This is the front half of a small robot's left forearm and rigid hand, closed round the elbow motor.

Datum: elbow axis, at the seam with the rear half; x toward the hand, y across, z forward.
- Motor: x from -10 to 30, y ±10, front face at z = 18, with M2 threads at (16, ±7). Its output disc, radius 9, reaches z = 22. Each flank has M2 threaded holes at x = 2 and 22, z = 12.
- The upper arm's fork turns past at z = 22, 90° each way.
- Rear half: 5.8 mm bosses at (75.5, -7) and (75.5, 15), ending at z = -8, for 2.9 mm tapping screws from the front.
- The motor's lead enters at the elbow end, 52° round toward -y, and needs 16 mm across to move.
- A rubber ring, 1.5 mm thick, marks the wrist at x = 45.5.
- The hand hooks 50 g at x = 101. If it is held fast there, the motor's 1.8 N m gives 18 N.
- 5,000 a year.

Arm and hand don't move against each other, so one ABS moulding forms both. It is drawn forward from the seam.

The outside lies at z = 20 with a 2 mm wall, so the wall rests on the motor's face and is screwed there. The fork passes 2 mm in front; a 1.6 mm screw head still clears it. A 19.5 mm hole lets the output disc through.

Ribs at x = 3 and 22 hold the motor's flanks with 0.1 to 0.2 mm of play. If the hand is held and the screws slip, the ribs take 1.8 / 0.019 = 95 N, half of it in each shell. The rib at x = 22 lies over a threaded hole, which takes 2.2 mm² from its 1.2 × 7 mm; on the rest that is 7.7 MPa.

The hand is a curved finger and a thumb, with a gap of about 21 mm that works as a hook. Both screw tubes stand in the palm, where it is deep enough, and end in sockets that centre the rear half's bosses. The wrist's groove is 0.6 mm deep, so the stretched ring stays put.

The part in CadQuery (millimetres):

```python
"""Left forearm front."""

import math
import cadquery as cq

CLAW_TIP = 121
WALL, RIB = 2, 1.2
DRAFT, BOSS_DRAFT = 1, 0.6
SMALL = dict(clear=2.4, bore=4.8, tube=7.2, boss=4.4, pilot=1.7)  # M2 and 2.2 tapping screws
LARGE = dict(clear=3.2, bore=6.2, tube=8.8, boss=5.8, pilot=2.3)  # 2.9 tapping screws
SEAT, SOCKET = 1.8, 0.8  # floor under a screw's head; recess that centres the mating boss
SERVO_SIDE = 10
HORN_R = 9
FACE_NEAR = [(16, 7), (16, -7)]
LIMB = 20
FOREARM_R, WRIST, RING_D = 20, 45.5, 1.5
ELBOW_SLOT = 16
ELBOW_SLOT_TURN = 52
PALM = [(-FOREARM_R, -FOREARM_R, FOREARM_R), (50.5, -FOREARM_R, 30), (64, -22.5, 50), (91, -22, 7), (100.5, 19.5, 7), (68, 23.7, 60), (50.5, FOREARM_R, 30), (-FOREARM_R, FOREARM_R, FOREARM_R)]
GRIP = [(95, -7.6, 7.8), (126, -7.6, 7.8), (98, 1, 8)]
THUMB, FINGER, FINGER_HIGH = [(77, -17.3, 4.2), (102, -18.2, 3.9)], [(85, 13.6, 6.5), (101, -12, -19.5), (CLAW_TIP - 3, 4.6, 3), (100.5, 13.4, 5.4)], 17.5
HAND_SCREWS, HAND_JOINT = [(75.5, -7), (75.5, 15)], 8


def rounded(corners):
    """The circles (x, y, r) that round the corners (x, y, r) of an anticlockwise polygon; r is negative in a hollow corner."""
    circles = []
    for a, b, c in zip(corners[-1:] + corners[:-1], corners, corners[1:] + corners[:1]):
        u, v = ((cq.Vector(*q[:2]) - cq.Vector(*p[:2])).normalized() for p, q in ((a, b), (b, c)))
        r = math.copysign(b[2], u.cross(v).z)
        centre = cq.Vector(*b[:2]) + cq.Vector(-u.y - v.y, u.x + v.x) * (r / (1 + u.dot(v)))
        if all(math.dist(k[:2], (centre.x, centre.y)) > 1e-6 for k in circles):
            circles.append((centre.x, centre.y, r))
    return circles


def outline(circles, inset=0, plane="XY", origin=(0, 0, 0)):
    """The closed wire of a band that runs anticlockwise round the circles."""
    pairs = list(zip(circles, circles[1:] + circles[:1]))
    ways = [math.atan2(b[1] - a[1], b[0] - a[0]) - math.asin((b[2] - a[2]) / math.dist(a[:2], b[:2])) for a, b in pairs]
    on = lambda c, t: (c[0] + (c[2] - inset) * math.sin(t), c[1] - (c[2] - inset) * math.cos(t))
    band = cq.Workplane(plane, origin=origin).moveTo(*on(circles[0], ways[-1]))
    for (a, b), before, way in zip(pairs, ways[-1:] + ways[:-1], ways):
        turn = (way - before) % math.tau - math.tau * (a[2] < 0)
        band = band.threePointArc(on(a, before + turn / 2), on(a, way)).lineTo(*on(b, way))
    return band.close()


def prism(circles, z0, z1, inset=0, edge=0):
    """The outline, true at z0, drawn in by the draft toward z1, where its edge is rounded."""
    solid = outline(circles, inset, origin=(0, 0, z0)).extrude(z1 - z0, taper=DRAFT)
    return solid.faces(">Z").edges().fillet(edge) if edge > 0 else solid


def grip(z0, z1, inset):
    """The gap between thumb and finger, which widens by the draft toward z1."""
    grow = (z1 - z0) * math.tan(math.radians(DRAFT))
    low = outline(GRIP, -inset, origin=(0, 0, z0)).val()
    high = outline(GRIP, -inset - grow, origin=(0, 0, z1)).val()
    return cq.Solid.makeLoft([low, high], True)


def pin(x, y, z0, z1, d, draft=0):
    """A round along Z, of diameter d at z0, that grows by the draft toward z1."""
    high = abs(z1 - z0)
    start, way = cq.Vector(x, y, z0), cq.Vector(0, 0, math.copysign(1, z1 - z0))
    if draft:
        return cq.Solid.makeCone(d / 2, d / 2 + high * math.tan(math.radians(draft)), high, start, way)
    return cq.Solid.makeCylinder(d / 2, high, start, way)


def rib(x0, x1, y0, y1, tip, root):
    """A rib of that plan at its tip, thicker by the draft toward its root."""
    grow = abs(root - tip) * math.tan(math.radians(BOSS_DRAFT))
    wide, deep = abs(x1 - x0), abs(y1 - y0)
    return (
        cq.Workplane("XY", origin=((x0 + x1) / 2, (y0 + y1) / 2, tip))
        .rect(wide, deep)
        .workplane(offset=root - tip)
        .rect(wide + 2 * grow, deep + 2 * grow)
        .loft(ruled=True)
    )


def web(x, y, root):
    """Joins a screw tube to the wall beside it, toward +Y."""
    return rib(x - 2.9, x + 2.9, y, y + 10, 0.3, root)


def screw_way(x, y, joint, to, size):
    """What a screw needs in its tube: counterbore from the side of `to`, clearance hole, and the socket for the boss at `joint`."""
    return [
        pin(x, y, joint + SEAT, to, size["bore"], BOSS_DRAFT),
        pin(x, y, joint - 1, joint + SEAT + 1, size["clear"]),
        pin(x, y, joint, joint - 2, size["boss"] + 0.25, 8),
    ]


def servo_ribs(reach, places=(3, 22)):
    """Ribs from the side walls that locate a servo's case."""
    return [rib(x - RIB / 2, x + RIB / 2, s * (SERVO_SIDE + 0.2), s * reach, 11, LIMB) for x in places for s in (1, -1)]


def servo_holes(holes):
    """The hole for a servo's horn, and those for its screws."""
    return [pin(0, 0, 15, 22, 2 * HORN_R + 1.5), *(pin(x, y, 15, 22, SMALL["clear"]) for x, y in holes)]


def lead_slot(wide, high=2.6):
    """Half of the slot in a limb's round end, toward -X, by which its lead comes in."""
    corners = [(-wide / 2 - 0.4, -4, 1), (wide / 2 + 0.4, -4, 1), (wide / 2, high, 2), (-wide / 2, high, 2)]
    return outline(rounded(corners), plane="YZ", origin=(-30, 0, 0)).extrude(23)


def forearm_skin(inset=0):
    low = -1 * (inset > 1)
    skin = prism(rounded(PALM), low, LIMB - inset, inset, 6 - inset).cut(grip(-2, 25, inset))
    for part in (THUMB, FINGER):
        skin = skin.union(prism(part, low, FINGER_HIGH - inset, inset, 2.3 - inset if inset < 1 else 0))
    return skin


def wrist_band(cord):
    """The ring's path round both halves, a little outside their skin."""
    lean = LIMB * math.tan(math.radians(DRAFT))
    corners = [(-FOREARM_R + lean, -LIMB, 6), (FOREARM_R - lean, -LIMB, 6), (FOREARM_R, 0, 150), (FOREARM_R - lean, LIMB, 6), (-FOREARM_R + lean, LIMB, 6), (-FOREARM_R, 0, 150)]
    path = outline(rounded(corners), -0.15, "YZ", (WRIST, 0, 0)).val()
    start = cq.Plane(path.startPoint(), normal=path.tangentAt(0))
    return cq.Workplane(start).circle(cord / 2).sweep(path, transition="transformed")


def elbow_slot():
    return lead_slot(ELBOW_SLOT).rotate((0, 0, 0), (0, 0, 1), ELBOW_SLOT_TURN)


def forearm_half(bosses):
    room = forearm_skin(WALL)
    for part in [*bosses, *servo_ribs(FOREARM_R)]:
        room = room.cut(part)
    half = forearm_skin().cut(room).cut(elbow_slot())
    for hole in servo_holes(FACE_NEAR):
        half = half.cut(hole)
    return half.cut(wrist_band(RING_D))


def make_left_forearm_front():
    tubes = [pin(x, y, -HAND_JOINT - SOCKET, 21, LARGE["tube"], BOSS_DRAFT) for x, y in HAND_SCREWS]
    arm = forearm_half([*tubes, web(*HAND_SCREWS[1], LIMB)])
    for x, y in HAND_SCREWS:
        arm = arm.union(cq.Workplane(obj=pin(x, y, -HAND_JOINT - SOCKET, 1, LARGE["tube"], BOSS_DRAFT)))
        for cut in screw_way(x, y, -HAND_JOINT, 22, LARGE):
            arm = arm.cut(cut)
    return arm


result = make_left_forearm_front()
```
